Two hoses hang from a robot's moving head and tug at it with every swing. Their pull must go into the head's aluminium bracket, not into the thin smoke pipe. Design the anchor; one per head, 150 a year.

The bracket's underside is the datum. It is 6 mm thick there, with two M4 threads 60 mm apart. Midway between them, two pipe ends run level, side by side, 30 mm apart and 29 mm below the datum, square to the line of the threads. One is a steel smoke pipe 20 across that passes right through. The other is a hose nipple whose 20 mm shank enters by 8 mm; from the opposite side a rubber cable grommet enters the same hole by 3.5 mm.

Reckon with 100 N of pull along the pipes and smoke at about 65 °C. A plastic tray closes below, so screw heads must be sunk.

Both pipes need one stiff piece between them and the bracket, so this is a plain block milled from 6061: 72 wide, 42 high and 12 thick.

The 12 mm comes from the second hole: nipple and grommet together fill 11.5 of it. Both holes are 20.1, which leaves room to bond pipe and nipple. At 65 °C that bond and the aluminium are safe.

Two M4 x 40 screws run up through the block's height, outside the pipes. Their heads are sunk by 7, which leaves 35 mm under the head and 5 mm of thread in the bracket. Between each screw's hole and its pipe hole 2.7 mm of metal stays, and 2.5 mm at the inner edge of the sunk head's bore.

A pull of 100 N, 29 mm below the bracket, tries to tip the block over the edge of its foot. Each screw then takes 100 × 29 / 6 / 2 = 242 N, far below what an M4 is tightened to.

The part in CadQuery (millimetres):

```python
"""Hose block. Takes the pull of both hoses into the bracket. z = 0 is the bracket's upper face; the datum, its underside, lies at z = -6"""

import cadquery as cq

CLEAR = {2: 2.4, 2.5: 2.9, 3: 3.4, 4: 4.5, 5: 5.5, 6: 6.6, 8: 9, 10: 11, 12: 13.5}  # clearance holes
HOSE_PITCH = 30
SPIGOT = 20
BRACKET_TOP = 6
SMOKE_Z = -35
HOSE_PORTS = (112, 112 + HOSE_PITCH)
HOSE_BLOCK, HOSE_BLOCK_AT, HOSE_BLOCK_SCREWS, HOSE_BLOCK_SINK = (72, 12, 42), (sum(HOSE_PORTS) / 2, -52), ((-30, 0), (30, 0)), 7


def hose_block_ports():
    return [(x - HOSE_BLOCK_AT[0], 0) for x in HOSE_PORTS]


block = (
    cq.Workplane("XY", origin=(0, 0, -BRACKET_TOP - HOSE_BLOCK[2]))
    .box(*HOSE_BLOCK, centered=(True, True, False))
    .faces("<Y")
    .workplane(origin=(0, 0, SMOKE_Z))
    .pushPoints(hose_block_ports())
    .hole(SPIGOT + 0.1)
    .faces("<Z")
    .workplane(origin=(0, 0, 0))
    .pushPoints(HOSE_BLOCK_SCREWS)
    .cboreHole(CLEAR[4], 8, HOSE_BLOCK_SINK)
)

result = block
```
